Under the conveyor belt of a sorting robot a bed must carry parcels of up to 10 kg while the belt slides over it at 1 m/s; 900 are needed a year. From the deck's centre at the belt's underside (x across the belt, y along its travel), two end plates have their inner faces at x = ±193, with holes for M4 screws at y = -110, 0 and 110, 14 mm down. The 40 mm rollers have their axes at y = ±166, 20 mm down, and one of them can move 13 mm inward for a belt change; guides on the belt's inside, 4 mm deep, run at |x| = 182 to 188.

A belt rubs on this face all day, so I want a hard surface with no coating to wear off: 304 stainless, 1.2 mm, laser-cut with all four edges bent down.

The bent edges are 22 mm deep and stiffen the sheet, and their rounded bends lead the belt on and off. Along the travel the bed ends at y = ±132. The roller's surface can come in to 166 - 13 - 20 = 133 mm, so there is no room for more.

At the other two ends it stops at x = ±180.2, 1.8 mm short of the guides. Six standoffs, 14 mm long, are pressed into the downturned ends and bridge to the end plates, about 6 mm below the guides. They must be the hardened stainless kind made for stainless sheet, as common ones are too soft to clinch in 304; the model doesn't specify this kind yet. The corners are left open, so the bends don't meet. But that leaves four short cut edges under the belt, at y = ±126 just outside |x| = 176, where no bend leads it. Left square they would scrape it, so their tops are deburred and rounded by 0.3 mm. This is done on the flat blank, and the round runs on over the bend and down the outside. The wide middle is the soft spot, to be tried with a small, heavy parcel.

The part in build123d (millimetres):

```python
"""Slider bed. z = 0 is the face that the belt slides on. The belt's guides pass its ends, over the standoffs."""

from build123d import *

THIN_SHEET = 1.21
THIN_BEND_R = 1.5
STANDOFF_D = {3: 4.2, 4: 7.1}  # self-clinching
DECK_H = 200
BELT_T = 2
PLATE_X = 193
BED_HALF_W, BED_POST, BED_EAR_Y, BED_DROP, BED_SCREW_YS, BED_SCREW_Z = 132, 14, 126, 22, (-110, 0, 110), 184
BED_X = PLATE_X - BED_POST + THIN_SHEET
BED_EDGE_R = 0.3  # on the cut edges that the belt crosses at the open corners


def bent(plane, points, thickness, radius):
    """The section of a sheet whose middle line runs through these points, bent square at each."""
    points = [Vector(point) for point in points]
    lefts = [Vector(0, 0, thickness / 2).cross((b - a).normalized()) for a, b in zip(points, points[1:])]
    shifts = [lefts[0], *(a + b for a, b in zip(lefts, lefts[1:])), lefts[-1]]
    with BuildSketch(plane) as section:
        Polygon([tuple(point + s * shift)[:2] for s in (-1, 1) for point, shift in list(zip(points, shifts))[::-s]], align=None)
        for point, shift, before, after in zip(points[1:], shifts[1:], lefts, lefts[1:]):
            inward = 1 if before.cross(after).Z > 0 else -1
            for s, r in ((inward, radius), (-inward, radius + thickness)):
                fillet(section.vertices().sort_by_distance(point + s * shift)[0], r)
    return section.sketch


t, r = THIN_SHEET, THIN_BEND_R
channel = lambda half: [(-half + t / 2, -BED_DROP), (-half + t / 2, -t / 2), (half - t / 2, -t / 2), (half - t / 2, -BED_DROP)]
with BuildPart() as bed:
    extrude(bent(Plane.XZ, channel(BED_X), t, r), amount=BED_EAR_Y, both=True)
    fillet(bed.edges().filter_by(Axis.X).group_by(Axis.Z)[-1], BED_EDGE_R)  # only their ends stay bare: the next channel covers the rest
    extrude(bent(Plane.YZ, channel(BED_HALF_W), t, r), amount=BED_X - 4, both=True)
    with Locations(Plane.YZ), Locations(*[(y, BED_SCREW_Z - DECK_H + BELT_T) for y in BED_SCREW_YS]):
        Hole(STANDOFF_D[4] / 2)

result = bed.part
```
